A bicycle shed's roof has two rows of ribbed sheets, each with two outer sheets and a gap at the centre. One piece, used in both rows, must close that gap. Datum: the row's centre line, the top of the roof frame, and the middle of the slope.

- The outer sheets end 94 mm to each side, on crests centred at ±100. These crests are 60 wide, and their tops are 10 above the frame.
- Supports: two beams, with screws 60 above and 60 below the middle, and an end rail with screws 932 away. Screws sit at ±50.
- The rows must lap by 200 mm; tape seals them.
- A trim's outer face stands 990 from the middle. Water must escape behind it. Trim bolts: ±109, 973 away.
- M4 bolts join the side laps at ±109, 120 and 540 away.
- 107 Pa of load, 250 Pa of lift, a fall of 4.3°.
- Press bed 1.7 by 0.75 m; 40,000 a year.

On so flat a roof the side joints must stay above the running water, so this sheet laps the outer ones on their crests. It is 256 mm wide and reaches 128 to each side, which gives laps of 34 mm.

Between those crests it has two 20 mm lands, at ±50 where the screws fall, and a fluted crest on the centre line. The material is 0.3 mm galvanised sheet, pressed, trimmed, pierced and painted. Lift governs: over the 872 mm between supports, 0.025 x 872² / 8 = 2,380 N·mm on about 77 mm³ is 31 MPa.

The sheet runs 100 mm past the middle of the slope, so two rows lap by 200. At the other end it stops 981 from the middle, 9 short of the trim's face, and leaves the water a gap. Being symmetrical, it can be turned round for the other row. It has twelve 5.5 mm holes.

The part in FreeCAD (millimetres):

```python
"""Roof middle sheet.

x runs across the roof, y up from the top of its frame, and z along the slope, from its middle to the end trim.
The origin is in the middle of a land, so the row's centre line is at x = -50.
"""

from math import tan
import FreeCAD as App
import Part
from FreeCAD import Vector

SKIN = 0.3
CLEAR = 5.5
PITCH, RIB, LAND = 100, 10, 20
FLUTE, FLUTE_DEEP, FLUTE_SIDE = 20, 1.2, 2
ROOF_V, ROOF_GAP = 990, 2  # from the middle to outside the end trims; from outside the side trims to the outer sheets' edges
DRAIN = 9  # the sheets end so far short of the end trims: the water falls through there
ROOF_LAP_U, ROOF_LAP_V = (94, 128), 100  # the rear row lies 200 over the front row
ROOF_LANDS, EAVES_V = (50, 250, 450, 650), 932  # the roof's screws, across and along it; this sheet has only those at 50
BEAM_V = 60
TRIM_BOLT = 17
TRIM_BOLTS_V = (120, 540)


def ribs(start, end):
    """The ribbed section between two edges."""
    points = []
    for land in range(-10 * PITCH, 10 * PITCH, PITCH):
        crest = land + PITCH / 2
        flute = [(crest - FLUTE / 2, RIB), (crest - FLUTE / 2 + FLUTE_SIDE, RIB - FLUTE_DEEP),
                 (crest + FLUTE / 2 - FLUTE_SIDE, RIB - FLUTE_DEEP), (crest + FLUTE / 2, RIB)]
        points += [(land - LAND / 2, 0), (land + LAND / 2, 0), (land + LAND / 2 + RIB, RIB),
                   *(flute if start + PITCH / 2 < crest < end - PITCH / 2 else []), (land + PITCH - LAND / 2 - RIB, RIB)]
    middle = [p for p in points if start < p[0] < end]
    return [(start, middle[0][1]), *middle, (end, middle[-1][1])]


ROOF_STRIP = ribs(-ROOF_LAP_U[1] - PITCH / 2, ROOF_LAP_U[1] - PITCH / 2)

Z, SIDES = Vector(0, 0, 1), (-1, 1)
EDGE_V, STITCH_U = ROOF_V - TRIM_BOLT, ROOF_LAP_U[0] + TRIM_BOLT - ROOF_GAP


def roof_spots(u, vs):
    return [(s * u - PITCH / 2, v) for s in SIDES for v in vs]


ROOF_SCREWS = roof_spots(ROOF_LANDS[0], (-BEAM_V, BEAM_V, EAVES_V))  # at the beam, through both rows and the tape
ROOF_BOLTS = roof_spots(STITCH_U, (*TRIM_BOLTS_V, EDGE_V))


def inner_radius(t):
    return 1 if t == SKIN else t


def bent_line(begin, bends, end):
    """The edges of one face of the strip, straight between its bends."""
    edges = []
    for p, middle, q in bends:
        edges += [Part.LineSegment(begin, p).toShape(), Part.Arc(p, middle, q).toShape()]
        begin = q
    return edges + [Part.LineSegment(begin, end).toShape()]


def formed(points, t, start, end):
    """A length of strip, t thick, formed to a section."""
    points = [Vector(x, y, start) for x, y in points]
    lower, upper = [], []  # where each bend begins, its middle and where it ends, on both faces
    for a, corner, c in zip(points, points[1:], points[2:]):
        before = (corner - a).normalize()
        after = (c - corner).normalize()
        turn = 1 if before.cross(after).z > 0 else -1
        # the inner radius, or the outer at a turn to the left
        radius = inner_radius(t) + (t if turn > 0 else 0)
        setback = radius * tan(before.getAngle(after) / 2)
        p, q = corner - before * setback, corner + after * setback
        centre = p + Z.cross(before) * (turn * radius)
        outward = (corner - centre).normalize()
        lower.append((p, centre + outward * radius, q))
        upper.append((p + Z.cross(before) * t, centre + outward * (radius - turn * t), q + Z.cross(after) * t))

    first, last, up = points[0], points[-1], Vector(0, t, 0)
    edges = bent_line(first, lower, last) + bent_line(first + up, upper, last + up)
    edges += [Part.LineSegment(p, p + up).toShape() for p in (first, last)]
    outline = Part.Wire(Part.sortEdges(edges)[0])
    return Part.Face(outline).extrude(Z * (end - start))


holes = [
    Part.makeCylinder(CLEAR / 2, 4 * RIB, Vector(x, -2 * RIB, z), Vector(0, 1, 0))
    for x, z in ROOF_SCREWS + ROOF_BOLTS
]

result = formed(ROOF_STRIP, SKIN, -ROOF_LAP_V, ROOF_V - DRAIN).cut(holes)
Part.show(result)
```
